We need the neck that carries a vacuum filter holder on a 1 L receiving flask. Take the lower end as datum. There the glassblower fuses it to a borosilicate flask body whose opening is 43 mm outside and 36 mm inside. The upper end is a male standard taper 40/35: 40.0 mm at its wide lower end, 1 in 10 on the diameter, 35 mm long. The holder's socket slides down over it, dry, and is twisted off by hand. A drip tube 13.5 mm across hangs 32 mm down into the neck from its top, and air from the flask must rise freely round it. The neck sees 0.95 bar of vacuum, solvents and 121 °C in the autoclave. We make 4,000 a year.

The neck has to fuse to a borosilicate body, so it is borosilicate 3.3 too. It is worked from tube on the glass lathe and annealed, and then the cone is ground.

- **Cone:** 40.0 mm at the wide end and 36.5 at the top, over 35 mm. The top edge is rounded 0.8 mm, because a sharp ground edge chips when the socket comes down.
- **Neck under the cone:** 38 mm across, 1 mm a side less than the cone, so that the grinding wheel runs out freely.
- **Bore:** 31 mm. This leaves 8.7 mm all round the drip tube for air, and 2.7 mm of wall at the thin top of the cone.
- **Lower end:** it flares to about 43 mm outside and 36 inside over 10 mm, to match the flask's opening. The cone starts 16 mm above that end.

CAD program (OpenSCAD, mm):

```openscad
// Flask neck.

$fn = 96;

JOINT_R = 20;
JOINT_LENGTH = 35;
JOINT_TAPER = 0.05;
STUB_HEIGHT = 16;
STUB_R = 19;
STUB_BORE_R = 15.5;
FLARE_R = 21.7;
FLARE_HEIGHT = 10;

ARC_STEPS = 16;

top = STUB_HEIGHT + JOINT_LENGTH;

function taper_r(depth) = JOINT_R - JOINT_TAPER * depth;

function unit(v) = v / norm(v);
function xy(corner) = [corner[0], corner[1]];

// Points of the arc of radius r that rounds corner p between a and b.
function arc(a, p, b, r) =
    let (
        u = unit(a - p),
        v = unit(b - p),
        half = acos(u * v) / 2,
        centre = p + unit(u + v) * r / sin(half),
        spoke = p + u * r / tan(half) - centre,
        sweep = (cross(u, v) < 0 ? 1 : -1) * (180 - 2 * half)
    )
    [for (i = [0 : ARC_STEPS])
        let (t = sweep * i / ARC_STEPS)
        centre + [spoke[0] * cos(t) - spoke[1] * sin(t),
                  spoke[0] * sin(t) + spoke[1] * cos(t)]];

// A face from corners [u, v]; a third number rounds that corner.
module outline(corners) {
    n = len(corners);
    polygon([
        for (i = [0 : n - 1])
            let (c = corners[i])
            each len(c) == 3
                ? arc(xy(corners[(i + n - 1) % n]), xy(c), xy(corners[(i + 1) % n]), c[2])
                : [c]
    ]);
}

// A solid of revolution about z from corners [r, z].
module turned(profile) {
    rotate_extrude() outline(profile);
}

// Outside and room of the flask neck
flare = [
    [0, 0],
    [FLARE_R, 0, 1.2],
    [STUB_R, FLARE_HEIGHT, 20],
    [STUB_R, STUB_HEIGHT - 1]
];
cone = [
    [JOINT_R, STUB_HEIGHT],
    [taper_r(JOINT_LENGTH), top, 0.8],
    [0, top]
];
room = [
    [STUB_BORE_R + FLARE_R - STUB_R, -1],
    [STUB_BORE_R, FLARE_HEIGHT, 20],
    [STUB_BORE_R, top + 1],
    [0, top + 1],
    [0, -1]
];

difference() {
    turned(concat(flare, cone));
    turned(room);
}
```
